- Job: the seat of a robot arm, on top of a steel pedestal in a vehicle. The arm's accuracy starts here.
- Datum: the arm's vertical axis and the plane of its foot.
- Above: the foot's underside, a ring of about 260 outside with an opening of 166. It has four M12 threads on a rectangle of 184 x 112, and takes two 10 mm dowels, 106 to each side of the axis along the rectangle's long direction.
- Below: a square tube, 150 outside with an 8 wall, whose upper end lies 23 under the datum plane. The foot's screws come from below, outside the tube. The tube's lower end is welded to a base of 240 x 260, with a 60 opening in its middle and four 13.5 holes on a rectangle of 200 x 220.
- Load: a tilting moment of 900 N m at peak, in any direction.
- The seat must be flat and square after the pedestal is complete.
- Twelve a year.

Welding warps a plate, so the seat can only be finished afterwards. I cut a 270 mm disc of S235 by laser from 25 mm plate, weld it to the tube, then face it down to 23 and drill and ream it in the same state.

Something has to hold the pedestal while its whole seat is faced. Four M12 screws through the base do: they lie clear of the disc, and the seat comes out parallel to the base's underside. The middle, 130 across, is left as rolled, 2 mm proud. I meant the two 6.6 holes in it for clamping screws, but they are 84 apart, and the base's 60 opening lets no screw through to the machine table. The raised middle and its holes are not needed. They do no harm, as the middle disappears into the foot's 166 opening.

In the worst direction, two screws share the moment: 900 / 0.112 / 2 = 4.0 kN each. They sit 17 mm outside the tube. On a strip 60 wide, less the 13.5 hole, that gives 68,000 / 4,100 = 17 MPa.

The dowel holes are 14 deep and reamed 0.01 under size, so that the pins stay in the plate.

CAD program (CadQuery, mm):

```python
"""Pedestal top."""

import cadquery as cq

CLEAR = {3: 3.4, 4: 4.5, 5: 5.5, 6: 6.6, 8: 9, 12: 13.5}
GRIP = 0.01  # off the diameter of a pressed dowel's hole
FOOT_BOLT_R = 106
FOOT_DOWEL = 10
FOOT_BOLT_PITCH = (184, 112)
PEDESTAL_TOP = (270, 23)
PEDESTAL_BOSS, PEDESTAL_CLAMPS = (130, 2), ((-42, 0), (42, 0))  # the middle of its top is left as rolled


def reamed(spots, d, depth):
    """Blind dowel holes, with the drill's point."""
    hole = (
        cq.Workplane("XZ")
        .polyline([(0, 0), (d / 2, 0), (d / 2, -depth), (0, -depth - 0.3 * d)])
        .close()
        .revolve(360, (0, 0, 0), (0, 1, 0))
        .val()
    )
    return cq.Workplane("XY").pushPoints(spots).eachpoint(lambda loc: hole.moved(loc))


FOOT_DOWELS = [(FOOT_BOLT_R, 0), (-FOOT_BOLT_R, 0)]

d, t = PEDESTAL_TOP
plate = (
    cq.Workplane("XZ")
    .polyline([
        (25, -t),
        (d / 2, -t),
        (d / 2, 0),
        (PEDESTAL_BOSS[0] / 2, 0),
        (PEDESTAL_BOSS[0] / 2, PEDESTAL_BOSS[1]),
        (25, PEDESTAL_BOSS[1]),
    ])
    .close()
    .revolve(360, (0, 0, 0), (0, 1, 0))
)
plate = plate.faces(">Z").workplane(origin=(0, 0, 0)).pushPoints(PEDESTAL_CLAMPS).hole(CLEAR[6])
plate = plate.faces(">Z").workplane(origin=(0, 0, 0)).rarray(*FOOT_BOLT_PITCH, 2, 2).hole(CLEAR[12])
plate = plate.cut(reamed(FOOT_DOWELS, FOOT_DOWEL - GRIP, 14))

result = plate
```
